A belt drives one of a robot's wrist axes through a long steel tube, and this pulley sits on the tube's rear end. Count from the pulley's own rear end, which runs in a ball bearing of 30 mm bore and 7 mm width. The belt, HTD 5M and 9 mm wide, runs from 8.5 to 17.5 mm round an equal 26-tooth pulley on the motor. That one has a flange on the rear side only.

The 17 mm tube starts at 39.5 mm and has a 5 × 3 × 12 mm key, its top 9.6 mm from the axis. A coupling 20 mm across turns separately inside, from 8 to 38 mm. From 21 mm on, another pulley surrounds everything with a 32 mm bore. Torque peaks at 1.1 Nm and speed at 5,800 rpm, in a dry room; 1,000 a year are wanted.

At 1.1 Nm the belt pulls with only 1.1/0.0207 = 53 N, so 6061-T6 is strong enough, and it keeps the spinning mass low. The pulley is turned, then its teeth and keyway are cut.

It is really a sleeve with teeth at one end. The rear 39.5 mm is bored to 23 mm, which clears the coupling by 1.5 mm all round. Ahead of that, a 17 mm bore 14 mm long grips the tube over the key. The keyway's tool runs out into the larger bore. Retaining compound takes up the sliding fit.

Outside, the hub is 29 mm, 1.5 mm clear of the pulley around it, and still has 3 mm of wall over the coupling. A 30 mm journal carries the bearing right beside the belt, so the pull hardly bends the tube. The one flange is at the front. With the motor pulley's rear flange it traps the belt, which can still be slipped on from behind.

The part in build123d (millimetres):

```python
"""Tube pulley."""

import math
from typing import NamedTuple
from build123d import *

def corners(u, v):
    return [(u, v), (-u, v), (-u, -v), (u, -v)]


class Pulley(NamedTuple):
    """For an HTD 5M belt; the teeth run from z0 to z1."""
    teeth: int
    z0: float
    z1: float

    @property
    def tip_r(self):
        return round(self.teeth * 5 / (2 * math.pi) - 0.57, 2)


class Keyed(NamedTuple):
    """A shaft with a low parallel key on its +X side."""
    shaft: float

    @property
    def key(self):
        return KEY[0]

    @property
    def floor(self):
        return self.shaft / 2 - KEY_SEAT

    @property
    def key_top(self):
        return self.floor + KEY[1]


FOREARM_LENGTH = 860
FLOAT = 0.02
KEY_PLAY = 0.2
KEY, KEY_SEAT = (5, 3, 12), 1.9  # DIN 6885-3 A, and the depth of its seat
GROOVE_WIDTH, GROOVE_DEPTH = 3.2, 2.1  # of a pulley's teeth
BEARINGS = {"60/28": (28, 52, 12), "6002": (15, 32, 9), "6003": (17, 35, 10), "6703": (17, 23, 4), "6800": (10, 19, 5), "698": (8, 19, 6), "6806": (30, 42, 7), "6816": (80, 100, 10),
            "6908": (40, 62, 12), "MR128": (8, 12, 3.5), "63001": (12, 28, 12)}
TUBE_PULLEY = Pulley(26, 7.5, 18.5)
TUBE_PULLEY_X = -54
COUPLING = (20, 30)
MIDDLE_TUBE = (17, 12 + FLOAT)
MIDDLE_TUBE_X = (-14.5, FOREARM_LENGTH - 22)
MIDDLE_KEYED = Keyed(MIDDLE_TUBE[0])


def strokes(points, closed=True):
    """Lines (a, b) and arcs (a, middle, b) through corner points; a third number chamfers that corner, or rounds it if negative."""
    path = []
    for k, (x, y, *ease) in enumerate(points):
        here = Vector(x, y)
        if not ease or not closed and k in (0, len(points) - 1):
            path.append((here,))
            continue
        back, on = ((Vector(*points[n % len(points)][:2]) - here).normalized() for n in (k - 1, k + 1))
        half = math.acos(back.dot(on)) / 2
        leg = ease[0] if ease[0] > 0 else -ease[0] / math.tan(half)
        middle = [here + (back + on).normalized() * (ease[0] - ease[0] / math.sin(half))] * (ease[0] < 0)
        path.append((here + back * leg, *middle, here + on * leg))
    out = []
    for k, corner in enumerate(path):
        out += [corner] * (len(corner) > 1)
        if (closed or k < len(path) - 1) and (corner[-1] - (end := path[(k + 1) % len(path)][0])).length > 1e-6:
            out.append((corner[-1], end))
    return out


def outline(points):
    return Face(Wire([Edge.make_line(*s) if len(s) == 2 else Edge.make_three_point_arc(*s) for s in strokes(points)]))


def oblong(u, v, radius=0):
    """A rectangle about the origin."""
    return outline([(x, y, -radius) if radius else (x, y) for x, y in corners(u / 2, v / 2)])


def spin(profile, plane=Plane.XY, mode=Mode.ADD):
    """Revolves (radius, height) points about the plane's normal."""
    revolve(plane.location * Plane.XZ.location * outline(profile), Axis(plane.origin, plane.z_dir), mode=mode)


def prism(shape, plane, z0, z1, mode=Mode.ADD, taper=0):
    """Extrudes a flat shape from z0 to z1 along the plane's normal."""
    face = plane.offset(z0).location * shape
    face = face if (face.normal_at().dot(plane.z_dir) > 0) == (z1 > z0) else -face
    extrude(face, abs(z1 - z0), taper=taper, mode=mode)


def keyway(shaft, z0, z1):
    top = shaft.key_top + KEY_PLAY
    prism(Pos(top / 2, 0) * oblong(top, shaft.key), Plane.XY, z0, z1, Mode.SUBTRACT)


def grooves(pulley):
    with BuildSketch(Plane.XY.offset(pulley.z0)) as gaps:
        with PolarLocations(pulley.tip_r - GROOVE_DEPTH + GROOVE_WIDTH, pulley.teeth):
            SlotOverall(2 * GROOVE_WIDTH, GROOVE_WIDTH)
    extrude(gaps.sketch, pulley.z1 - pulley.z0, mode=Mode.SUBTRACT)


def flanged(pulley, hub_r):
    """A tube's pulley from the start of its teeth, over its flange, to its hub."""
    flange = pulley.tip_r + 2
    return [(pulley.tip_r, pulley.z0, 0.5), (pulley.tip_r, pulley.z1), (flange, pulley.z1, 0.3), (flange, pulley.z1 + 1.5, 0.3), (hub_r, pulley.z1 + 1.5, -0.5)]


TUBE_PULLEY_END, TUBE_PULLEY_BORE = 53.5, MIDDLE_TUBE_X[0] - TUBE_PULLEY_X  # no shoulder stops the tube, so the pulley is set from the rear face of the robot's arm while its compound cures
TUBE_PULLEY_BLANK = [(COUPLING[0] / 2 + 1.5, 0, 0.5), (BEARINGS["6806"][0] / 2, 0, 0.5), (BEARINGS["6806"][0] / 2, BEARINGS["6806"][2]), (16.5, BEARINGS["6806"][2]), (16.5, TUBE_PULLEY.z0),
                     *flanged(TUBE_PULLEY, 14.5), (14.5, TUBE_PULLEY_END, 0.5), (MIDDLE_TUBE[0] / 2, TUBE_PULLEY_END, 0.5), (MIDDLE_TUBE[0] / 2, TUBE_PULLEY_BORE, 0.3),
                     (COUPLING[0] / 2 + 1.5, TUBE_PULLEY_BORE, -0.5)]

with BuildPart() as pulley:
    spin(TUBE_PULLEY_BLANK)
    grooves(TUBE_PULLEY)
    keyway(MIDDLE_KEYED, TUBE_PULLEY_BORE, TUBE_PULLEY_END)

result = pulley.part
```
